A hardened steel cam spreads the arms of a lathe steady rest. Each arm's tail needs a roller to follow it, and the roller's roundness goes straight into the centring, which must hold within 0.06 mm.

Take the pin's axis and the fork's mid-plane as datum. The fork is 66 mm wide and has a hardened 1 mm washer on each cheek, which leaves 64 mm. Its root is 75 mm from the axis. The cam is 60 mm thick and centred in the fork; its flank will be cut to suit the roller's diameter. The pin is 60 mm across and carries a wrapped composite bush, 65 mm outside and 60 mm long, that turns with the roller.

At the highest oil pressure the cam presses with 169 kN. Movement is slow, one stroke in about 22 s, and the bush gets oil that then wets the cam. Plan for 20 a year.

A heavy load on a narrow line sets the diameter. At 120 mm the contact pressure is 0.418 × √(169,000 × 206,000/(60 × 60)) = 1,300 MPa; at 90 mm it would be 1,500 MPa. The rim also stays 15 mm clear of the fork's root.

Such pressure needs full hardness well below the surface, so the roller is 100Cr6, through-hardened to 60 HRC. It is turned first. After hardening, the outside and the bore are ground in one holding, which keeps them concentric.

The width is 63.8 mm, giving 0.2 mm of total end play between the washers and covering the whole cam. The bore is 65 mm H7 for the pressed bush, which sees 169,000/(60 × 60) = 47 MPa. The 27.5 mm wall keeps the ring stiff round it. Chamfers of 1 mm lead the bush in and take the sharp edge off the rim.

CAD program (build123d, mm):

```python
"""Follower."""

from build123d import *

AXLE_D = 60
EDGE = 1
FOLLOWER_D = 120
FOLLOWER_W = 63.8
FOLLOWER_BUSH = (AXLE_D, 65, 60)


def rims(part):
    """The round edges of both ends."""
    levels = part.edges().filter_by(GeomType.CIRCLE).group_by(Axis.Z)
    return levels[0] + levels[-1]


d = FOLLOWER_D
width = FOLLOWER_W
bush = FOLLOWER_BUSH

with BuildPart() as roller:
    Cylinder(d / 2, width)
    Hole(bush[1] / 2)  # H7, the seat of an ISO 3547 bush
    chamfer(rims(roller), EDGE)

result = roller.part
```
